An inspection robot's nose has a slanted face at each front corner, and an ultrasonic sensor must look straight ahead from each; we need 120 holders a year, for left and right corners that mirror each other. Measured from the vertical bend where the flat side face meets the slanted one, the slant runs inward at 33 degrees to straight ahead, with two 4.5 mm screw holes 62 mm along it, 28 mm above and below the sensor's axis, and a 22 mm lead hole 38 mm along it at axis height. The face is 2 mm sheet, and the screws are 4.2 x 13 mm tapping screws. The sensor has an M18 barrel 22 mm long, a 26 mm face and a nut 24 mm across flats and 4 mm thick, and its axis lies 19 mm inside the side face's plane; there is 45 mm of room above and below that axis, a tyre turns 23 mm outside the side face, and splash and 60 °C are normal.

The holder is a wedge that fills the corner and turns a slanted seat into a square one. At 120 a year a mould isn't worth its price, so it is laser-sintered in PA12 and painted.

It is symmetrical about the level plane through the sensor's axis: turned upside down, the same piece fits the other corner. The front wall is 3 mm thick with an 18.4 mm hole for the barrel. Behind it a pocket 38 mm high takes the nut, 28 mm over its corners, and opens toward the lead hole.

Above and below the pocket the wedge stays solid, 18 mm high. Those blocks hold the 3.3 mm pilot holes, 13 mm deep and square to the slant, so the screws come from inside the nose and none shows. A 3 mm tongue runs back 35 mm along the side face. The outside stands only 3 mm proud of that face, which leaves at least 20 mm to the tyre.

CAD program (CadQuery, mm):

```python
"""Sensor pod, drawn for the left corner.

x points ahead, y out to the side, and z up from the sensor's axis; the bend stands at x = 333, y = 192.
"""

import cadquery as cq

TUB_Y = 190
PANEL_T = 2
NOSE_PLAN = ((298, TUB_Y + PANEL_T), (333, TUB_Y + PANEL_T), (435, 125))
SENSOR_POD_FRONT, SENSOR_POD_Z, SENSOR_POD_Y = 403, (315, 389), 173
PRINT_WALL = 3
PILOT_D = 3.3
Z = cq.Vector(0, 0, 1)
SIDES = (-1, 1)  # below and above the sensor's axis

NOSE_WAY = (cq.Vector(*NOSE_PLAN[2]) - cq.Vector(*NOSE_PLAN[1])).normalized()
NOSE_FACET = cq.Plane(origin=(*NOSE_PLAN[1], 0), xDir=NOSE_WAY * -1, normal=Z.cross(NOSE_WAY))  # left corner; its y is up
SENSOR_POD_HOLES = [(-62, s * 28) for s in SIDES]


def make_sensor_pod():
    """Fills a corner of the nose and aims an ultrasonic sensor ahead."""
    (tail, side), corner, (_, inner) = NOSE_PLAN
    height = SENSOR_POD_Z[1] - SENSOR_POD_Z[0]
    block = (
        cq.Workplane("XY", origin=(tail, inner, 0))
        .box(SENSOR_POD_FRONT - tail, side + PRINT_WALL - inner, height, centered=(False, False, True))
        .edges("|Z and >X and >Y")
        .fillet(3)
    )
    nose = cq.Workplane("XY").polyline([*NOSE_PLAN, (tail, inner)]).close().extrude(height / 2, both=True)
    pocket_x = corner[0] + 19
    pocket = cq.Workplane("XY", origin=(pocket_x, inner, 0)).box(
        SENSOR_POD_FRONT - PRINT_WALL - pocket_x, side - PRINT_WALL - inner, 38, centered=(False, False, True)
    )
    sonar = cq.Workplane("YZ", origin=(SENSOR_POD_FRONT, SENSOR_POD_Y, 0)).circle(18.4 / 2).extrude(-PRINT_WALL)
    pilots = cq.Workplane(NOSE_FACET).pushPoints(SENSOR_POD_HOLES).circle(PILOT_D / 2).extrude(13)
    return block.cut(nose).cut(pocket).cut(sonar).cut(pilots)


result = make_sensor_pod()
```
